Each temple of a wire spectacle frame needs a barrel that turns between the two arms of a fork on the front. Sizes are from the pin's axis. The fork's gap is 1.02 mm, its arms are 2.8 mm across, and the pin is a 1.4 mm screw that clamps the stack to give friction. The temple lies outboard: its flattened head has an inner face 2.9 mm from the axis, from the plane of the pin back to 4 mm; by 5.8 mm it has become a round wire of 1.5 mm, centred 2.75 mm out. The head pushes the temple outward with 0.7 N, 96 mm behind the pin, and the joint between this piece and the wire has to carry that. Two go into every frame, 40,000 a year, so one shape for left and right would save a tool.

A flat plate does the whole job, so I blank it from nickel silver strip, drill it and grind both faces to 1.0 mm. Ground faces matter, since the screw has only 0.02 mm of play to take up before the fork grips. The barrel is 2.8 mm across to match the fork, with a 1.45 mm bore that runs closely on the screw.

Behind the barrel the plate becomes a rib that follows the temple's flat, then its run-out, then the round wire as far as 9 mm from the pin. This backs the flattened head where it is thinnest and gives a long braze. From 6.5 mm the rib tapers away to nothing, so the stiffness doesn't end in a step; at its toe the wire carries about 185 MPa. The plate is the same on both faces, so it turns over for the other side.

CAD program (OpenSCAD, mm):

```openscad
/*
Temple hinge. The middle barrel, with a rib that backs the temple's flat as far as the round wire.
*/

$fn = 96;

END_THICK = 1.8;
BARREL_D = 2.8;
BARREL_HIGH = 1;
BARREL_BORE = 1.45;  // the middle barrel runs closely on the screw
PIN_INSET = 1.7;
WIRE_D = 1.5;
FLAT_LENGTH = 4;
FLAT_THICK = 0.4 * WIRE_D;
FLAT_RUNOUT = 1.2 * WIRE_D;
WIRE_X = PIN_INSET + END_THICK - WIRE_D / 2;
RIB_LENGTH = 9;
RIB_WIDTH = 1.2;
RIB_TAPER = 2.5;
FLAT_X = WIRE_X + WIRE_D / 2 - FLAT_THICK;
ROUND_X = WIRE_X - WIRE_D / 2;
RIB = [
    [FLAT_X, 0],
    [FLAT_X, FLAT_LENGTH],
    [ROUND_X, FLAT_LENGTH + FLAT_RUNOUT],
    [ROUND_X, RIB_LENGTH],
    [ROUND_X - RIB_WIDTH, RIB_LENGTH - RIB_TAPER],
    [0, BARREL_D / 2],
    [0, 0]
];

module hinge() {
    linear_extrude(height = BARREL_HIGH, center = true)
        difference() {
            union() {
                circle(d = BARREL_D);
                polygon(RIB);
            }
            circle(d = BARREL_BORE);
        }
}

hinge();
```
